Design the hollow shaft that links motor, gear and brake in a robot joint. Z starts at its front face.

- Two ball bearings, 20 × 32 × 7 mm, at z = 0 to 7 and 61.5 to 68.5.
- Gear input: bore 21 mm, z = 7.5 to 15.5, pressed on from the front.
- Lip seal for a 23 mm shaft, z = 31.5 to 35.5, fitted from the front.
- Rotor: bore 22 mm, z = 40.5 to 56.5, glued on from the rear.
- Brake pack: bore 20 mm, z = 71.5 to 75.7, pushing apart with 240 N, between two circlips for a 20 mm shaft, 1.2 mm thick.
- Encoder ring: bore 20 mm, z = 77 to 78.8, glued.
- A 14 mm tube stands inside, turning at another speed.
- 1.5 N m peak, 3,030 rpm; 4,000 a year.

Bearing seats and a seal land need a true surface, and the land a hard one too, so the shaft is turned from 42CrMo4, induction-hardened on the seal land to at least 45 HRC, and ground.

A 24 mm collar at z = 39 to 40.5 is the largest diameter, and the steps fall away from it both ways: 23, 21.03 and 20.01 mm to the front, 21.96, 20.01 and 19.94 to the rear. Each part slides over the smaller seats and grips only on its own. The rotor stops against the collar.

Short cones lead the gear input onto its seat, and the seal's lip onto its land without cutting it.

The bore is 15 mm, 0.5 mm clear of the tube all round. The thinnest wall, under the 19 mm circlip grooves, is 2 mm. Even 1.5 N m there gives only about 2 MPa, so tube and bearings set the size. The grooves are 1.3 mm wide for 1.2 mm clips.

CAD program (CadQuery, mm):

```python
"""Large motor shaft. Its front face, the brief's z = 0, is at z = -57.5 here."""

import cadquery as cq

SLIP = 0.03
PRESS = 0.02
BOND = 0.04
EDGE = 0.3
SHORT_POST = 6
CARRIER_T = 1.5
PILOT_HEIGHT = 3
BRAKE_WASHER_T = 1.2
CIRCLIP_PLAY = 0.1
STAR_T = 1.5
SHIM_T = 0.5  # the top one is picked in steps of 0.05, about 8% of the slip torque each
CAM_PRESS = 0.025
CAM_LEAD, LAND_LEAD = (0.15, 0.5), (0.3, 1.1)  # depth and length of the cones that lead wave generator and lip seal on
PIN_STROKE = 2.5

nose = 56.5  # axis crossing to the output end
stack = (3, 11.5, 14.5, 3, 2.5)  # flange, circular spline, crossed roller bearing, flexspline brim, seal plate
stator = (30, 16, 4)  # radius, core length, end winding
bearing = (20, 32, 7)  # bore, outside, width
tube_d = 14
circlip = (1.2, 19)  # DIN 471: thickness, groove diameter

shaft_r, bearing_w = bearing[0] / 2, bearing[2]
tube_r = tube_d / 2
cam_r, rotor_seat_r, land_r, collar_r = (shaft_r + step for step in (0.5, 1, 1.5, 2))
clip_t, clip_groove_w, clip_root_r = circlip[0], circlip[0] + CIRCLIP_PLAY, circlip[1] / 2

# Heights along the axis, from the output end to the cap
z_spline = -nose + stack[0]
z_roller = z_spline + stack[1]
z_brim = z_roller + stack[2]
z_seal = z_brim + stack[3]
z_shoulder = z_seal + stack[4]
z_pilot = z_spline + PILOT_HEIGHT
z_front = z_pilot - bearing_w
z_core = z_shoulder + 1 + stator[2]
z_core_top = z_core + stator[1]
z_winding = z_core_top + stator[2]
z_rear = z_winding + 1
z_deck = z_rear + bearing_w + 1
z_star = z_deck + PIN_STROKE
z_lower_clip = z_star - SHIM_T - clip_t
z_brake_washer = z_star + STAR_T + SHIM_T
z_upper_clip = z_brake_washer + BRAKE_WASHER_T + SHIM_T
z_carrier = z_deck + SHORT_POST
z_board = z_carrier + CARRIER_T + SHORT_POST
z_ring_top = z_board - 1.8
z_shaft_end = z_ring_top - 2.4


def section(points):
    """Half the section of a round piece, from (radius, height) points."""
    return cq.Workplane("XZ").polyline(points).close()


def motor_shaft_profile():
    journal, cam, rotor, tail = shaft_r + PRESS / 4, cam_r + CAM_PRESS / 2, rotor_seat_r - BOND / 2, shaft_r - SLIP
    bore, collar, root = tube_r + 0.5, collar_r, clip_root_r
    grooves = []
    for z in (z_lower_clip, z_upper_clip - CIRCLIP_PLAY):
        grooves += [(tail, z), (root, z), (root, z + clip_groove_w), (tail, z + clip_groove_w)]
    return [(bore, z_front), (journal - EDGE, z_front), (journal, z_front + EDGE), (journal, z_pilot),
            (cam - CAM_LEAD[0], z_pilot), (cam, z_pilot + CAM_LEAD[1]), (cam, z_roller),
            (land_r - LAND_LEAD[0], z_roller), (land_r, z_roller + LAND_LEAD[1]),
            (land_r, z_core - 1.5), (collar, z_core - 1.5), (collar, z_core), (rotor, z_core),
            (rotor, z_rear - EDGE), (rotor - EDGE, z_rear), (journal, z_rear), (journal, z_deck - 1), (tail, z_deck), *grooves,
            (tail, z_shaft_end - EDGE), (tail - EDGE, z_shaft_end), (bore, z_shaft_end)]


result = section(motor_shaft_profile()).revolve(360, (0, 0), (0, 1))
```
